- Joins the tail rotor of a small helicopter to its frame. The tail's drive belt runs inside.
- Datum: the rear end.
- Clamps bored 12 mm hold it at 0 to 18 (tail), 48 to 82 (tail wheel) and 322 to 347 (frame).
- In the tail and frame clamps a 2.3 mm peg stands on each side, at 9 and at 334, and reaches 1 mm in from the outer surface.
- The tail clamp must slide 2 mm either way to tension the belt, and may not turn.
- The two belt runs twist a quarter turn and sweep a circle of 8.4 mm.
- A hard landing pushes the tail wheel up with 6 N, 335 mm behind the frame clamp.
- Mass here has to be balanced in the nose. One a year.

The clamps fix the outside at 12 mm, so the wall is what I can choose. Drawn 6061-T6 tube with a 0.5 mm wall has a section modulus of 50 mm³, and the landing gives 6 × 335/50 = 40 MPa, far below yield. A 1 mm wall would weigh 32 g instead of 17, all of it behind the mast. The 11 mm bore leaves 1.3 mm round the belt.

I saw the tube to 347 mm and cut the peg openings through both walls in one set-up, so that the two ends line up. The frame end has 2.5 mm round holes. The tail end has slots 2.5 wide and 6.5 long, which let the clamp slide but not turn. They lie on the tube's sides, where up-and-down bending hardly stresses the wall. The tube is anodised.

The model, in CadQuery:

```python
"""Boom. From its tail end along z."""

import cadquery as cq

BOOM_D, BOOM_WALL, BOOM_X = 12, 0.5, (-392, -45)
BOOM_KEYS_X, BOOM_KEY_D, BOOM_KEY_SLOT = (-383, -58), 2.5, 4  # pegs of the clamps stand in slots at the tail and in holes in front

rear, front = (x - BOOM_X[0] for x in BOOM_KEYS_X)

tube = (
    cq.Workplane("XY")
    .circle(BOOM_D / 2)
    .circle(BOOM_D / 2 - BOOM_WALL)
    .extrude(BOOM_X[1] - BOOM_X[0])
)

# u is y, v is z
slot = (
    cq.Workplane("YZ")
    .center(0, rear)
    .slot2D(BOOM_KEY_SLOT + BOOM_KEY_D, BOOM_KEY_D, 90)
    .extrude(BOOM_D, both=True)
)
hole = (
    cq.Workplane("YZ")
    .center(0, front)
    .circle(BOOM_KEY_D / 2)
    .extrude(BOOM_D, both=True)
)

result = tube.cut(slot).cut(hole)
```
